The rear cover of a 42 mm stepper holds the rear bearing and carries the driver's case. The datum is the rear face of the stator stack, on the motor's axis; x points to the driver's plugs.
- Stack: 42 mm square, corners on a 50 mm circle; the cover centres on these.
- Bearing: 16 mm outside, lying from 0 to 5 mm, with a spring washer behind it that needs 0.9 mm.
- Windings and their board fill a ring from 22 to 35.4 mm across, 5.1 high.
- A pin header, 2.5 x 10.2 mm, rises from that board at x = -14.5 and passes out to the rear.
- Four M3 tie screws on a 31 mm square, heads below the rear face.
- A flat plate lies on the rear face at 7.5 mm; its 9.9 mm spigot enters 1.2 mm.
- Four M2 screws from the rear, at (9.5, ±17.8) and (-17.8, ±9.5), hold the case.
- 2,000 a year.

A shallow box with a hub inside and a slot through its floor suits die casting, so this is A380, with 1.3° of draft outside and 3° inside. Only seats and screw holes are machined.

Four lips at the corners reach 1 mm over the stack. Their 50.04 mm bore centres the bell with 0.02 mm of play each side. The outside corners lie on a 53.5 mm circle, which gives the lips 1.7 mm of metal at the root.

The winding room is 36.4 mm across and 6 deep, and leaves a 1.5 mm floor. The header passes this through a drafted slot.

The hub in the middle is bored to 16.01 mm, a sliding fit, and the bore ends 5.9 mm from the stack: 5 for the bearing and 0.9 for the washer. The sliding fit lets the spring move the bearing. A 10 mm hole behind it takes the plate's spigot.

The tie screws sink 3.5 mm deep. The four M2 holes are tapped outside the winding room.

The model, in build123d:

```python
"""Rear bell."""

import math
from build123d import *

CLEAR = {2: 2.4, 2.5: 2.9, 3: 3.4, 4: 4.5, 5: 5.5}  # clearance holes
SINK = {2: (4.2, 2.2), 3: (6.2, 3.5), 4: (7.6, 4.3), 5: (9.5, 5.5)}  # counterbores for socket screws: across, deep
LEAD_IN = 0.3  # chamfer at the mouth of seats and bores
NEMA17 = 31
B625 = (5, 8.5, 16, 5)
RING_SLIP = 0.01
FRAME, BELL_CORNER, STACK_CORNER = 42, 53.5, 50
REAR_T = 7.5
BELL_LIP = 1
LIP_END_D = 51  # the bell's corners ramp down to the stack
DRAFT_OUT, DRAFT_IN = 1.3, 3
COIL_ROOM_D, COIL_ROOM_H, HUB_D, HUB_END = 36.4, 6, 20, 0.5
WAVE_H = 0.9
BELL_SEAT = B625[3] + WAVE_H
BELL_HOLE = 10
FIT = 0.04  # play of the lips on the stack
HEADER_X = -14.5
HEADER_SLOT = (3.4, 11.2)
CASE_SCREWS = [(9.5, 17.8), (9.5, -17.8), (-17.8, 9.5), (-17.8, -9.5)]
HIGH = (Align.CENTER, Align.CENTER, Align.MAX)


def outline(corners):
    """A sketch through corners (x, y, radius)."""
    with BuildSketch() as sketch:
        Polygon(*[(x, y) for x, y, _ in corners], align=None)
        for radius in {r for _, _, r in corners if r}:
            fillet([sketch.vertices().sort_by_distance((x, y, 0))[0] for x, y, r in corners if r == radius], radius)
    return sketch.sketch


def turned(corners):
    """A solid of revolution about z, from corners (r, z) or (r, z, radius)."""
    return revolve(Plane.XZ * outline([(*c, 0)[:3] for c in corners]), Axis.Z, mode=Mode.PRIVATE)


def square(side):
    return [(sx * side / 2, sy * side / 2) for sx in (-1, 1) for sy in (-1, 1)]


def seat(d, depth):
    """A bore with its lead-in, down from z = 0."""
    return turned([(0, 0), (0, -depth), (d / 2, -depth), (d / 2, -LEAD_IN), (d / 2 + LEAD_IN, 0)])


def sunk(d, through):
    """A clearance hole with its counterbore, down from z = 0."""
    across, deep = SINK[d]
    return turned([(0, 0), (0, -through), (CLEAR[d] / 2, -through), (CLEAR[d] / 2, -deep), (across / 2, -deep), (across / 2, 0)])


def frame_outline(corner, side=FRAME):
    with BuildSketch() as sketch:
        Rectangle(side, side)
        Circle(corner / 2, mode=Mode.INTERSECT)
    return sketch.sketch


def coil_room():
    lean = COIL_ROOM_H * math.tan(math.radians(DRAFT_IN))
    out, hub = COIL_ROOM_D / 2, HUB_D / 2
    return turned([(0, 0), (out, 0), (out - lean, COIL_ROOM_H, 0.8), (hub + lean, COIL_ROOM_H, 0.8), (hub, HUB_END), (0, HUB_END)])


def bell_lips():
    with BuildPart() as lips:
        extrude(frame_outline(BELL_CORNER), amount=-BELL_LIP, taper=DRAFT_IN)
        Cone(LIP_END_D / 2, BELL_CORNER / 2, BELL_LIP, align=HIGH, mode=Mode.INTERSECT)
    return lips.part


def bell(thickness):
    """The bell before its through holes and slot are cut. The stack lies on z = 0 and is centred by four lips at its corners."""
    with BuildPart() as body:
        extrude(frame_outline(BELL_CORNER), amount=thickness, taper=DRAFT_OUT)
        add(bell_lips())
        Cylinder((STACK_CORNER + FIT) / 2, BELL_LIP, align=HIGH, mode=Mode.SUBTRACT)
        add(coil_room(), mode=Mode.SUBTRACT)
        with Locations(Location((0, 0, HUB_END), (180, 0, 0))):
            add(seat(B625[2] + RING_SLIP, BELL_SEAT - HUB_END), mode=Mode.SUBTRACT)
    return body.part


def header_slot(depth):
    """Way for the pin header, drafted, down from z = 0."""
    with BuildPart() as slot:
        with BuildSketch():
            with Locations((HEADER_X, 0)):
                RectangleRounded(HEADER_SLOT[0] + 0.3, HEADER_SLOT[1] + 0.3, 1)
        extrude(amount=-depth, taper=2 * DRAFT_IN)
    return slot.part


with BuildPart() as body:
    add(bell(REAR_T))
    Hole(BELL_HOLE / 2)
    with Locations((0, 0, REAR_T)):
        add(header_slot(REAR_T - COIL_ROOM_H), mode=Mode.SUBTRACT)
        with Locations(*square(NEMA17)):
            add(sunk(3, REAR_T), mode=Mode.SUBTRACT)
    with Locations(*CASE_SCREWS):
        Hole(2 / 2)

result = body.part
```
